A drone's arm folds sideways at a hinge, and this part must lock it straight by hand, gloves on, without tools. Positions run outward along the arm from the split.

- Inner half: male thread M44 x 2 from −31 to −20 mm, then 41 mm across up to the split.
- Outer half: 41 mm across up to 17 mm, where a shoulder faces outward. From there on, neck and arm tube are 35 mm across.
- An O-ring on the neck at 24 mm, 2 mm thick, stands out to 36 mm.

Locked, the joint carries 51 N·m of bending from rotor thrust, and vibration must not loosen it. Unlocked, the part stays on the arm and uncovers everything up to the shoulder. The tube is free as far as 240 mm. Mud and fertiliser dust; 4,000 a year.

I make it a union nut, turned from 6061-T6 and anodised. An inner step bears on the outer half's shoulder while the thread pulls on the inner half, so the end faces are pressed together. Over a lever of about 40 mm, 51 N·m puts 1.3 kN on one side.

The sleeve is 79 mm long and 49 mm across. Its weakest ring is the relief behind the thread, 44.4 mm inside and 47.4 mm at the bottom of the grips, where bending gives 21 MPa. The middle bore is 41.1 mm, a close fit over the joint.

The tail has a 35.5 mm bore and is 31 mm long, so it guides the sleeve when it slides back along the tube. It also squeezes the O-ring by 0.25 mm a side, which adds drag over about the last three turns. Twenty-four milled flutes, 0.8 mm deep, give gloves a hold.

The part in CadQuery (millimetres):

```python
"""Lock sleeve."""

import cadquery as cq

LEAD_IN = 0.5
NOSE_L = 17
LOCK_THREAD = 44
LOCK_FROM = -31
LOCK_TO = -20
STUB_END = 48
SLEEVE_D, SLEEVE_END, SLEEVE_TAIL_D, SLEEVE_RING_D, SLEEVE_RING_X = 49, 19, 40, 41.5, 36
SLEEVE_BORE = 41.1
SLEEVE_TAIL_BORE = 35.5
SLEEVE_RELIEF = 7
FLUTES, FLUTE_D, FLUTE_DEPTH, FLUTE_L = 24, 8, 0.8, 38


SLEEVE_OUT = [(LOCK_FROM, SLEEVE_D / 2 - 1), (LOCK_FROM + 1, SLEEVE_D / 2), (SLEEVE_END - 3, SLEEVE_D / 2), (SLEEVE_END + 3, SLEEVE_TAIL_D / 2), (SLEEVE_RING_X - 1.5, SLEEVE_TAIL_D / 2),
              (SLEEVE_RING_X, SLEEVE_RING_D / 2), (STUB_END - 1, SLEEVE_RING_D / 2), (STUB_END, SLEEVE_RING_D / 2 - 1)]
SLEEVE_IN = [(STUB_END, SLEEVE_TAIL_BORE / 2 + LEAD_IN), (STUB_END - 1.5, SLEEVE_TAIL_BORE / 2), (NOSE_L + 1.5, SLEEVE_TAIL_BORE / 2), (NOSE_L, SLEEVE_TAIL_BORE / 2 + LEAD_IN),
             (NOSE_L, SLEEVE_BORE / 2), (LOCK_TO + SLEEVE_RELIEF, SLEEVE_BORE / 2),
             (LOCK_TO + SLEEVE_RELIEF, LOCK_THREAD / 2 + 0.2), (LOCK_TO, LOCK_THREAD / 2 + 0.2), (LOCK_TO, LOCK_THREAD / 2), (LOCK_FROM, LOCK_THREAD / 2)]
FLUTE_R = SLEEVE_D / 2 - FLUTE_DEPTH + FLUTE_D / 2

sleeve = cq.Workplane("XY").polyline(SLEEVE_OUT + SLEEVE_IN).close().revolve(360, (0, 0, 0), (1, 0, 0))

flute = cq.Workplane("YZ", origin=(LOCK_FROM, 0, 0)).center(FLUTE_R, 0).circle(FLUTE_D / 2).extrude(FLUTE_L)
for i in range(FLUTES):
    sleeve = sleeve.cut(flute.rotate((0, 0, 0), (1, 0, 0), i * 360 / FLUTES))

result = sleeve
```
